When the cabin's door is shut, a 16 mm gap stays open along its front edge. Seen from the seat, that gap should nearly close. The jamb beside it is a 3 mm steel plate that people pull on, so it should also gain stiffness.

Datum: cabin centre, z up from the belly, y ahead.
- The jamb's face is at y = 220, the door's edge at y = 204.
- The door's inner face passes (x, z) = (−742, 137), (−825, 315), (−860, 575) and (−786, 877).
- As it opens, the door moves up to 12 mm ahead, so nothing may stand in the gap outward of that inner face.
- A strut's boss, 25 mm across, sits on the jamb at (−815, 559).
- Start near the sill, at about z = 90. Stop below z = 900, where the strut's arm comes past.

One per cabin, 12 a year.

A strip set edge-on to the jamb does both jobs: it covers the gap and works as a stiffening flange. I use mild steel flat bar, 12.7 × 6.35 mm, which can be welded to the jamb.

The 12.7 mm side points at the door and leaves 16 − 12.7 = 3.3 mm open. The door moves 12 mm ahead as it swings, so the strip can't lie in its path. It follows the door's inner face a few millimetres inside it.

That curve is tight near the sill and flatter above. Four arcs with radii of 280, 1,050, 100 and 780 mm follow it, with 20 mm straights between them. The bar bends across its 6.35 mm thickness, the easy way, so it stays flat against the jamb.

It runs from z = 94 to 885, and passes about 20 mm outside the strut's boss.

The part in FreeCAD (millimetres):

```python
"""Jamb lip. Flat bar, rolled to lie just inside the shut door; seen along the cabin.

Here x is the cabin's x, y is the cabin's height, and z points aft from the bar's mid-width, which lies at the cabin's y = 213.65.
"""

import math
import FreeCAD as App
import Part
from FreeCAD import Vector

LIP_START, LIP_HEADING, LIP_STRAIGHT, LIP_BENDS = (-684, 94), 143, 20, ((36, 280), (16, 1050), (5, 100), (20, 780))  # on the jamb, from the sill up to the strut's arm; each bend as degrees, radius
LIP_W, LIP_T = 12.7, 6.35


def polar(radius, degrees):
    return Vector(radius * math.cos(math.radians(degrees)), radius * math.sin(math.radians(degrees)), 0)


def lip_side(offset):
    """Edges of one side of the bar, offset to the left of its middle line."""
    heading = LIP_HEADING
    start = Vector(*LIP_START, -LIP_W / 2) + polar(offset, heading + 90)
    end = start + polar(LIP_STRAIGHT, heading)
    edges = [Part.LineSegment(start, end).toShape()]
    for angle, radius in LIP_BENDS:
        centre = end - polar(radius + offset, heading + 90)
        middle = centre + polar(radius + offset, heading + 90 - angle / 2)
        heading -= angle
        start = centre + polar(radius + offset, heading + 90)
        edges.append(Part.Arc(end, middle, start).toShape())
        end = start + polar(LIP_STRAIGHT, heading)
        edges.append(Part.LineSegment(start, end).toShape())
    return edges


right = lip_side(-LIP_T / 2)
left = lip_side(LIP_T / 2)
foot, top = [Part.LineSegment(right[i].Vertexes[i].Point, left[i].Vertexes[i].Point).toShape() for i in (0, -1)]
profile = Part.Wire(right + [top] + left[::-1] + [foot])
lip = Part.Face(profile).extrude(Vector(0, 0, LIP_W))

result = lip
Part.show(result)
```
